- Joins the trunk of a 2.1 kg walking robot to two legs that turn about vertical axes.
- Datum: midway between the leg axes, which are 58 mm apart; y runs backward.
- Each leg turns in two stacked ball bearings, 32 mm outside and 4 mm wide each. Their inner parts need a 27 mm way through above them.
- A motor sits over each leg, output down. Its ears rest 17.1 mm above the bearings' lower face, with M2 screws 10 mm apart at y = −14 and +34. Its 20 × 40 mm case, y = −10 to +30, reaches 6.5 mm below the ears, and the boss round its output 7.7 mm.
- The trunk stands on four M2 posts at x = ±9, y = −6 and 33.
- A tilt sensor sits on top, with M2 holes at x = ±9, y = 18.
- A circuit board behind is held at x = ±14, y = 38, 7 mm below the top.
- On one foot, a hip takes 15 N and 0.6 N m of tilt. A free leg hangs with 6.5 N.
- Two a year.

The bearing seats, motor seats and trunk posts must stay true to each other, so I mill them in one 17.1 mm block of 6061. Folded sheet has no depth for an 8 mm seat.

- **Bearings:** each seat is 31.99 mm, a light press, with 2.5 mm of wall in a round lobe. The 30 mm throat above leaves a 1 mm shoulder, which passes the trunk's weight to the outer rings. A hanging leg pulls the other way, so tapped lugs 18 mm to each side of the axis take screws and washers that overlap the rings.
- **Motors:** pockets 8.2 mm deep clear the boss at 7.7 mm, with 0.7 mm round the case. The ears lie on the top face over tapped holes.
- **Posts:** their screws come from below, in counterbores 4 mm deep.
- **Weight:** a hollow from below leaves a 3 mm roof under the sensor, and a recess leaves 2.4 mm under each motor's long end.

CAD program (FreeCAD, mm):

```python
"""Pelvis. Holds both yaw servos, output down, over the bearings that carry the body. Its top is z = 0."""

import math
import FreeCAD as App
import Part
from FreeCAD import Vector

THICK = 2
M2 = 2
CLEAR = {M2: 2.4}
PITCH = {M2: 0.4}
THREAD_DEPTH, SHORT_THREAD, RUN_OUT = 5.5, 4.5, 1.5  # blind M2 holes
TIGHT = 0.01
SEAT_EDGE = 0.3


class LEG_SERVO:  # standard 40 x 20 footprint, ear holes on 48 x 10
    length, width, axis = 40, 20, 10
    ear_t, hole, across = 2.5, 4, (-5, 5)
    face = 14.5
    tail = length - axis
    near, far = axis + hole, tail + hole


LEG_SERVO.holes = [(x, y) for x in (LEG_SERVO.near, -LEG_SERVO.far) for y in LEG_SERVO.across]


class YAW_BEARING:  # 6705ZZ, two to a hip
    d, wide = 32, 4


SPLAY = 7  # both legs, outward
HIP_X, ANKLE_Z = 29, 29
OFFSET, THIGH, SHIN = 4, 82, 90  # roll axis to pitch axis, then from pitch axis to pitch axis
LEG = THIGH + SHIN + 2 * OFFSET
HIP_Z = ANKLE_Z + LEG * math.cos(math.radians(SPLAY))
POST = 23
HIP_YOKE_TOP = 24


class YAW_SHIM:  # DIN 988, between hip yoke and inner rings
    t = 1.2


YAW_SEAT = 2 * YAW_BEARING.wide


class HUB:  # the yaw horn lies on its floor
    floor = 6


SPLINE_FLOAT = 0.3  # between the end of the yaw servo's spline and its horn


class KEEPER:  # a screw and washer on each side of the outer rings
    x, lug = 18, 3


PELVIS_LOBE, PELVIS_FRONT, PELVIS_BACK = 18.5, -10, 38
PELVIS_LOW = HIP_Z + HIP_YOKE_TOP + YAW_SHIM.t
PELVIS_TOP = HIP_Z + HIP_YOKE_TOP + HUB.floor + SPLINE_FLOAT + LEG_SERVO.face - LEG_SERVO.ear_t
PELVIS_H = PELVIS_TOP - PELVIS_LOW


class PELVIS_POCKET:
    play, deep, corner, throat = 0.7, 8.2, 2.6, 30


class PELVIS_HOLLOW:
    y, wide, long, roof, corner = 18, 26, 22, 3, 4


class PELVIS_RECESS:  # under each yaw servo
    y, wide, long, deep = 27.5, 23, 16, 6.5


PELVIS_POSTS = [(x, y) for x in (-9, 9) for y in (-6, 33)]
PELVIS_BORE, PELVIS_BORE_H = 4.6, 4
KEEPERS = [(side * HIP_X + way * KEEPER.x, 0) for side in (1, -1) for way in (1, -1)]


class GYRO:
    holes = [(-9, 0), (9, 0)]


CHEST_Z = PELVIS_TOP + POST + THICK  # top of the chest floor; heights in the chest count from here
PELVIS_SCREWS = [(-14, -32), (14, -32)]

UP = Vector(0, 0, 1)
Y = Vector(0, 1, 0)
DOWN = Vector(0, 0, -1)


def arc(a, b, centre):
    """The short way round centre from a to b."""
    way = (a + b) * 0.5 - centre
    way.normalize()
    return Part.Arc(a, centre + way * (a - centre).Length, b).toShape()


def pelvis_plan(arm, blend=6, corner=4):
    """A plate with a lobe round each hip and a lug at each side, blended into each other."""
    edge = HIP_X + arm
    hip, lug = Vector(HIP_X, 0, 0), Vector(HIP_X + KEEPER.x, 0, 0)
    lobe_reach, lug_reach = PELVIS_LOBE + blend, KEEPER.lug + blend

    # centres of the blends
    y = PELVIS_FRONT - blend
    front = Vector(HIP_X - math.sqrt(lobe_reach**2 - y**2), y, 0)
    x = (lobe_reach**2 - lug_reach**2 + KEEPER.x**2) / (2 * KEEPER.x)
    y = math.sqrt(lobe_reach**2 - x**2)
    below, above = Vector(HIP_X + x, -y, 0), Vector(HIP_X + x, y, 0)
    flank = Vector(edge + blend, math.sqrt(lobe_reach**2 - (arm + blend)**2), 0)

    def on_lobe(centre):
        return hip + (centre - hip) * (PELVIS_LOBE / lobe_reach)

    def on_lug(centre):
        return lug + (centre - lug) * (KEEPER.lug / lug_reach)

    front_end = Vector(front.x, PELVIS_FRONT, 0)
    flank_end = Vector(edge, flank.y, 0)
    corner_start = Vector(edge, PELVIS_BACK - corner, 0)
    back_end = Vector(edge - corner, PELVIS_BACK, 0)
    half = [
        arc(front_end, on_lobe(front), front),
        arc(on_lobe(front), on_lobe(below), hip),
        arc(on_lobe(below), on_lug(below), below),
        arc(on_lug(below), on_lug(above), lug),
        arc(on_lug(above), on_lobe(above), above),
        arc(on_lobe(above), on_lobe(flank), hip),
        arc(on_lobe(flank), flank_end, flank),
        Part.makeLine(flank_end, corner_start),
        arc(corner_start, back_end, Vector(edge - corner, PELVIS_BACK - corner, 0)),
    ]
    other_half = [e.mirror(Vector(0, 0, 0), Vector(1, 0, 0)) for e in reversed(half)]
    back = Part.makeLine(back_end, Vector(-back_end.x, PELVIS_BACK, 0))
    front_line = Part.makeLine(Vector(-front_end.x, PELVIS_FRONT, 0), front_end)
    return Part.Face(Part.Wire([*half, back, *other_half, front_line]))


def rounded_box(x, y, z, wide, long, high, corner):
    """A box centred on x and y that stands on z, with its upright edges rounded."""
    box = Part.makeBox(wide, long, high, Vector(x - wide / 2, y - long / 2, z))
    return box.makeFillet(corner, [e for e in box.Edges if e.BoundBox.ZLength > high / 2])


def tapped(point, z, d=M2, deep=THREAD_DEPTH):
    """A blind hole from point against z, with the drill's point; its pilot runs on past the thread."""
    r, end = (d - PITCH[d]) / 2, deep + RUN_OUT
    profile = [(0, 0), (d / 2, 0), (d / 2, -deep), (r, -deep), (r, -end),
               (0, -end - r * math.tan(math.radians(31))), (0, 0)]
    face = Part.Face(Part.makePolygon([Vector(u, 0, v) for u, v in profile]))
    hole = face.revolve(Vector(0, 0, 0), UP, 360)
    hole.Placement = App.Placement(point, App.Rotation(UP, z))
    return hole


servo, arm = LEG_SERVO, LEG_SERVO.width / 2 + 4
hips = [(side * HIP_X, 0) for side in (1, -1)]
pelvis = pelvis_plan(arm).extrude(Vector(0, 0, -PELVIS_H))

cuts = []
for x, y in hips:
    cuts.append(rounded_box(x, servo.length / 2 - servo.axis, -PELVIS_POCKET.deep,
                            servo.width + 2 * PELVIS_POCKET.play, servo.length + 2 * PELVIS_POCKET.play,
                            PELVIS_POCKET.deep, PELVIS_POCKET.corner))

for x, y in hips:  # 6705 seats, and room for the hubs' flanges above them
    base = Vector(x, y, -PELVIS_H)
    cuts.append(Part.makeCylinder((YAW_BEARING.d - TIGHT) / 2, YAW_SEAT, base))
    cuts.append(Part.makeCylinder(PELVIS_POCKET.throat / 2, PELVIS_H - PELVIS_POCKET.deep + 0.5, base))
    cuts.append(Part.makeCone(YAW_BEARING.d / 2 + SEAT_EDGE, YAW_BEARING.d / 2 - SEAT_EDGE, 2 * SEAT_EDGE, base))

for hollow, xs, deep in ((PELVIS_HOLLOW, [0], PELVIS_H - PELVIS_HOLLOW.roof),
                         (PELVIS_RECESS, [-HIP_X, HIP_X], PELVIS_RECESS.deep)):  # lightening
    for x in xs:
        cuts.append(rounded_box(x, hollow.y, -PELVIS_H, hollow.wide, hollow.long, deep, PELVIS_HOLLOW.corner))

for x, _ in hips:
    for along, across in servo.holes:
        cuts.append(tapped(Vector(x + across, -along, 0), UP, deep=SHORT_THREAD))
for x, y in KEEPERS:
    cuts.append(tapped(Vector(x, y, -PELVIS_H), DOWN, deep=SHORT_THREAD))

for x, y in GYRO.holes:
    cuts.append(Part.makeCylinder(M2 / 2, PELVIS_H + 2, Vector(x, y + PELVIS_HOLLOW.y, -PELVIS_H - 1)))

for x, y in PELVIS_POSTS:
    cuts.append(Part.makeCylinder(CLEAR[M2] / 2, PELVIS_H + 2, Vector(x, y, -PELVIS_H - 1)))
    cuts.append(Part.makeCylinder(PELVIS_BORE / 2, PELVIS_BORE_H, Vector(x, y, -PELVIS_H)))

for x, z in PELVIS_SCREWS:
    cuts.append(tapped(Vector(x, PELVIS_BACK, CHEST_Z + z - PELVIS_TOP), Y))

for tool in cuts:
    pelvis = pelvis.cut(tool)

result = pelvis.removeSplitter()
Part.show(result)
```
